This is the dry tube of an underwater inspection vehicle, and also the rail that carries everything outside it. It works in sea water at 3 MPa, and 25 are needed a year. End closures with 165 mm shoulders stand 475 mm apart. Each has a spigot 139.9 mm across and 18 mm long, with a 3.5 mm O-ring on a 134.5 mm floor, 7.2 to 12 mm from the shoulder. Eight M5 screws on a 155 mm circle, 11.25° either side of each quarter point, hold the rear one; at the front, two M5 jacking screws push on the end at 90° and 270° from the top, on a 150 mm circle. Accessories bolt on at any station with M6 screws and nuts 40 x 11 x 6 mm, with up to 600 N pulling outward. Inside slide 136 mm rings, notched 5 x 5 mm at the bottom to keep them level. Skids alongside leave a 170.6 mm circle.

Mounting at any station means grooves along the full length, and a constant section with grooves is an extrusion. I use 6061-T6, anodised, 170 mm outside and 138 mm inside, with sixteen T-channels: 6.6 mm mouth, 3 mm lips, 12.5 x 7 mm inside.

The wall under a channel is 6 mm, and 5 mm where the 140 mm seal seats are bored. Hoop stress there is 3 x 75 / 5 = 45 MPa. Squeeze on the O-ring is 0.75 mm of 3.5, or 21 %. A 15° lead-in lets it enter uncut.

The channels at 90° and 270° are only 4 mm deep and take no nuts. A full-depth one would leave half of each jacking screw's tip over a hole. The closure's threads lie midway between channels, in solid metal. A rib 4 mm wide and 3 mm high runs along the bottom of the bore and guides the rings; it is ramped at 30° behind each seat.

The part in CadQuery (millimetres):

```python
"""Hull. The top is toward +X; Z runs aft, from 22 mm ahead of the hull's front end."""

import math
import cadquery as cq

TAP_DRILL = {2: 1.6, 2.5: 2.05, 3: 2.5, 4: 3.3, 5: 4.2, 6: 5, 12: 10.5, 20: 18.5}
HULL_D = 170
HULL_BORE = 138
HULL_FRONT, HULL_REAR, HULL_EDGE = 22, 497, 1.5
CHANNELS = 16
CHANNEL_MOUTH, CHANNEL_LIP = 6.6, 3
CHANNEL_W, CHANNEL_H, CHANNEL_R = 12.5, 7, 0.6
JACK_ANGLES, JACK_CHANNEL_H = (90, 270), 4  # the two channels in line with the jacking screws are shallow, so that the whole of each tip bears on metal
SEAL_BORE, SEAL_DEPTH, SEAL_LEAD = 140, 20, 1  # H8 seats for the closures
SEAL_LEAD_ANGLE, SEAL_STEP_ANGLE = 15, 30  # the O-ring's lead-in, and the sliding rings' from the seat into the bore
KEY_RIB = (4, 3)  # width and height; it runs along the bottom of the bore and keeps the sliding rings level
CLOSURE_PCD = 155
CLOSURE_ANGLES = [90 * k + side * 180 / CHANNELS for k in range(4) for side in (-1, 1)]
CLOSURE_THREAD = 16  # depth in the hull


def sin(degrees):
    return math.sin(math.radians(degrees))


def cos(degrees):
    return math.cos(math.radians(degrees))


def tan(degrees):
    return math.tan(math.radians(degrees))


def polar(radius, degrees):
    return radius * cos(degrees), radius * sin(degrees)


def half_section(*corners):
    """The half section of a turned piece about Z, from corners (diameter, z)."""
    return cq.Workplane("XZ").polyline([(d / 2, z) for d, z in corners]).close()


def hull_profile():
    """The hull's full length, with its key rib and channels."""
    length = HULL_REAR - HULL_FRONT
    front = cq.Workplane("XY", origin=(0, 0, HULL_FRONT))
    rib = (
        front.center(-HULL_BORE / 2, 0)
        .rect(2 * KEY_RIB[1], KEY_RIB[0])
        .extrude(length)
        .edges("|Z")
        .fillet(CHANNEL_R)
    )
    body = front.circle(HULL_D / 2).circle(HULL_BORE / 2).extrude(length).union(rib)
    for angle in [360 / CHANNELS * k for k in range(CHANNELS)]:
        height = JACK_CHANNEL_H if angle in JACK_ANGLES else CHANNEL_H
        spoke = front.transformed(rotate=(0, 0, angle))
        channel = (
            spoke.center(HULL_D / 2 - CHANNEL_LIP - height / 2, 0)
            .rect(height, CHANNEL_W)
            .extrude(length)
            .edges("|Z")
            .fillet(CHANNEL_R)
        )
        mouth = (
            front.transformed(rotate=(0, 0, angle))
            .center(HULL_D / 2, 0)
            .rect(2 * CHANNEL_LIP + 1, CHANNEL_MOUTH)
            .extrude(length)
        )
        body = body.cut(channel).cut(mouth)
    return body


clear = HULL_BORE - 2 * KEY_RIB[1]
lead, step = SEAL_LEAD / tan(SEAL_LEAD_ANGLE), SEAL_DEPTH + (SEAL_BORE - clear) / 2 / tan(SEAL_STEP_ANGLE)
hull = hull_profile()
for end, way in ((HULL_FRONT, 1), (HULL_REAR, -1)):
    seat = half_section((0, end), (SEAL_BORE + 2 * SEAL_LEAD, end), (SEAL_BORE, end + way * lead), (SEAL_BORE, end + way * SEAL_DEPTH), (clear, end + way * step), (0, end + way * step))
    edge = half_section((HULL_D - 2 * HULL_EDGE, end), (HULL_D + 2, end), (HULL_D + 2, end + way * (HULL_EDGE + 1)))
    hull = hull.cut(seat.revolve(360, (0, 0), (0, 1))).cut(edge.revolve(360, (0, 0), (0, 1)))

closure_holes = cq.Workplane("XY", origin=(0, 0, HULL_REAR)).pushPoints([polar(CLOSURE_PCD / 2, a) for a in CLOSURE_ANGLES])
hull = hull.cut(closure_holes.circle(5 / 2).extrude(-CLOSURE_THREAD))
hull = hull.cut(closure_holes.circle(TAP_DRILL[5] / 2).extrude(-(CLOSURE_THREAD + 3)))

result = hull
```
